- The gear on the motor shaft that turns a whole robot arm about its upright axis.
- Datum: the motor's mounting face. The 35 mm shaft has its shoulder at 6 mm and its end at 62 mm, with a 10 x 8 x 50 key between.
- An end screw with a washer pulls the gear against the shoulder.
- Mating wheel: module 3, 88 teeth, 20 degree pressure angle, toothed from 33 to 63 mm. Centre distance 165 mm.
- Torque, before losses: 24.5 N m steady and 61 N m in starts and stops, both ways, at up to 2,670 rpm.
- Runs in grease.
- The shop can hob teeth and grind bores, but not grind teeth.
- 100 a year.

A centre distance of 165 mm at module 3 makes 110 teeth in all, so this gear has 22 and the pair gives 4:1.

Hardening after cutting would distort teeth that we cannot grind. I use 42CrMo4 bought at 300 HB, turn the blank, grind the bore to H6 and hob last. At 61 N m the tooth force is 61 / 0.033 = 1,850 N. That puts about 510 MPa on the flanks over a 30 mm face, or 570 with a fifth of the torque lost to friction, against 750 allowed for this steel.

The teeth lie at the shaft's far end, so a 27 mm hub fills the space back to the shoulder and gives the key its full length. Its 56 mm diameter is below the 58.5 mm root circle, so the hob runs out over it freely. The total of 57 mm stands 1 mm past the shaft, and the washer clamps the gear.

With the same loss the key bears 4,400 N on 3 x 40 mm, or 36 MPa. Teeth are thinned by 0.12 mm for backlash.

The model, in FreeCAD:

```python
"""J1 pinion. Its toothed end lies on z = 0, 63 mm from the motor's mounting face, and Z points to the motor."""

import math
import FreeCAD as App
import Part
from FreeCAD import Vector

Z = Vector(0, 0, 1)
LEAD = 0.5  # lead-in chamfer
KEYWAY = (10, 8, 5)  # DIN 6885: width, height, depth in the shaft

module, teeth, width, bore = 3, 22, 30, 35
hub = (56, 27)  # diameter and length
length = width + hub[1]
BACKLASH = 0.12  # off the teeth of each gear


def polar(r, degrees):
    return Vector(r * math.cos(math.radians(degrees)), r * math.sin(math.radians(degrees)), 0)


def involute(a):
    return math.tan(a) - a


pitch, tip, pressure = module * teeth / 2, module * (teeth / 2 + 1), math.radians(20)
base, root = pitch * math.cos(pressure), pitch - 1.25 * module


def half(r):
    """Half the angle of a tooth at radius r, in degrees."""
    return math.degrees((math.pi * module / 2 - BACKLASH) / (2 * pitch) + involute(pressure) - involute(math.acos(base / r)))


def gear_outline():
    flank = [(r, half(r)) for r in (base, (2 * base + tip) / 3, tip)]
    gap = 360 / teeth - half(base)
    edges = []
    for k in range(teeth):
        turn = 360 * k / teeth
        edges += [
            Part.Arc(*[polar(r, turn - a) for r, a in flank]).toShape(),
            Part.Arc(polar(tip, turn - half(tip)), polar(tip, turn), polar(tip, turn + half(tip))).toShape(),
            Part.Arc(*[polar(r, turn + a) for r, a in flank[::-1]]).toShape(),
            Part.LineSegment(polar(base, turn + half(base)), polar(root, turn + half(base))).toShape(),
            Part.Arc(polar(root, turn + half(base)), polar(root, turn + 180 / teeth), polar(root, turn + gap)).toShape(),
            Part.LineSegment(polar(root, turn + gap), polar(base, turn + gap)).toShape(),
        ]
    return Part.Face(Part.Wire(edges))


def gear_blank(over=0):
    """The turned blank. over: how far its rim stands past the tips of the teeth."""
    profile = [
        (bore / 2, LEAD), (bore / 2 + LEAD, 0),
        (tip + over, 0), (tip + over, width),
        (hub[0] / 2, width), (hub[0] / 2, length),
        (bore / 2 + LEAD, length), (bore / 2, length - LEAD),
    ]
    points = [Vector(r, 0, z) for r, z in profile]
    return Part.Face(Part.makePolygon(points + points[:1])).revolve(Vector(0, 0, 0), Z, 360)


toothed = gear_outline().extrude(Z * (length + 2))
toothed.translate(Vector(0, 0, -1))
wheel = gear_blank(over=1).common(toothed)

key_width, height, sunk = KEYWAY
keyway_top = bore / 2 + height - sunk + 0.3
wheel = wheel.cut(Part.makeBox(keyway_top, key_width, length, Vector(0, -key_width / 2, 0)))

result = wheel
Part.show(result)
```
